- Closes one side of the space between a drone's arm and the two motor controllers beside it, against spray and snagging.
- Datum: where arm axis and rotor axis cross. x is outward along the arm, y sideways, z along the rotor axis.
- Arm: 49.9 mm round tube on the x axis.
- Controllers: one each side, y 32 to 50.5, z ±28, x −152 to −56, with lamps reaching to x −166. Their cooling fins stand from y 50.5 to 58 and must stay in the air.
- Fixing: a 2.3 mm hole through the 3.1 mm wall at each controller's z = 28 face, at x −130, y ±38.
- The motor pod begins at x −61.5. A second cover closes the opposite side; the two meet at z = 0.
- Light loads: rotor wash, hands, hose washing.
- 240,000 needed yearly.

This is a light shield that must survive knocks, so I choose unfilled PA6, which bends before it cracks, and injection mould it.

The cover is 104 mm wide. Its skin ends at about y ±51.5, just past the roots of the fins, and leaves them in the rotor's air. A 2.2 mm skin lies flat on both controllers at z 28, dips between them and the arm, and rises over the tube with about 0.5 mm to spare.

At the inboard end a wall comes down to z 0.2, with a half-round cut of 50.5 mm for the tube. Two such walls close round the arm with a 0.4 mm gap. The outboard edge stops about 1 mm short of the pod.

Two screws hold it. A 6.5 mm tapping screw passes the skin, grips the controller's 3.1 mm wall and ends about 1 mm beyond it. Six slots pierce the skin near the pod.

The model, in CadQuery:

```python
"""Controller cover."""

import math
import cadquery as cq

DRAFT = 1
TUBE_D = 49.9
BASE_OUT = 32
ESC_TO = -56
ESC_HALF = 28
LENS_FROM = -166
ESC_COVER_SCREW = (-130, 38)
ESC_COVER_TOP = ESC_HALF + 2.2


def tan(degrees):
    return math.tan(math.radians(degrees))


def both_ways(half):
    """An outline from its half at +x."""
    return [*half, *[(-x, y) for x, y in reversed(half)]]


def controller_cover_section(share, floor):
    """The cover's underside (share 0) or top (1) drawn along the tube, closed down to floor."""
    wall = share * (ESC_COVER_TOP - ESC_HALF)
    fall = (1 - share) * tan(DRAFT)
    outline = both_ways([
        (60, floor),
        (60, ESC_HALF + wall - (60 - BASE_OUT) * fall),
        (22 - wall / 2, ESC_HALF + wall + (BASE_OUT - 22) * fall),
        (15 - wall / 3, 22 + 1.1 * wall),
        (7 + wall / 5, 25.4 + wall),
    ])
    return (
        cq.Workplane("YZ", origin=(LENS_FROM - 5, 0, 0))
        .polyline(outline)
        .close()
        .extrude(ESC_TO - LENS_FROM + 5)
        .edges("|X")
        .filter(lambda e: abs(e.Center().y) < 10)
        .fillet(10)
    )


# outer sides, with draft and rounded corners
x0, x1 = LENS_FROM - 3.2, -62
sides = (
    cq.Workplane("XY", origin=((x0 + x1) / 2, 0, 0.2))
    .placeSketch(cq.Sketch().rect(x1 - x0, 104).vertices().fillet(2))
    .extrude(40 - 0.2, taper=DRAFT)
)

# space under the cover, behind the end wall
inner = LENS_FROM - 0.8
space = (
    cq.Workplane("XY", origin=(inner / 2, 0, -1))
    .rect(-inner, 140)
    .extrude(41, taper=DRAFT)
    .intersect(controller_cover_section(0, -1))
)

tube = cq.Workplane("YZ", origin=(LENS_FROM - 6, 0, 0)).circle((TUBE_D + 0.6) / 2).extrude(8)

vents = (
    cq.Workplane("XY", origin=(-80, 0, 20))
    .rarray(10, 66, 3, 2)
    .rect(5, 16)
    .extrude(15)
    .edges("|Z")
    .fillet(2.4)
)

screws = (
    cq.Workplane("XY", origin=(0, 0, 20))
    .pushPoints([(ESC_COVER_SCREW[0], s * ESC_COVER_SCREW[1]) for s in (1, -1)])
    .circle(3.3 / 2)
    .extrude(15)
)

result = (
    controller_cover_section(1, 0)
    .intersect(sides)
    .cut(space)
    .cut(tube)
    .cut(vents)
    .cut(screws)
)
```
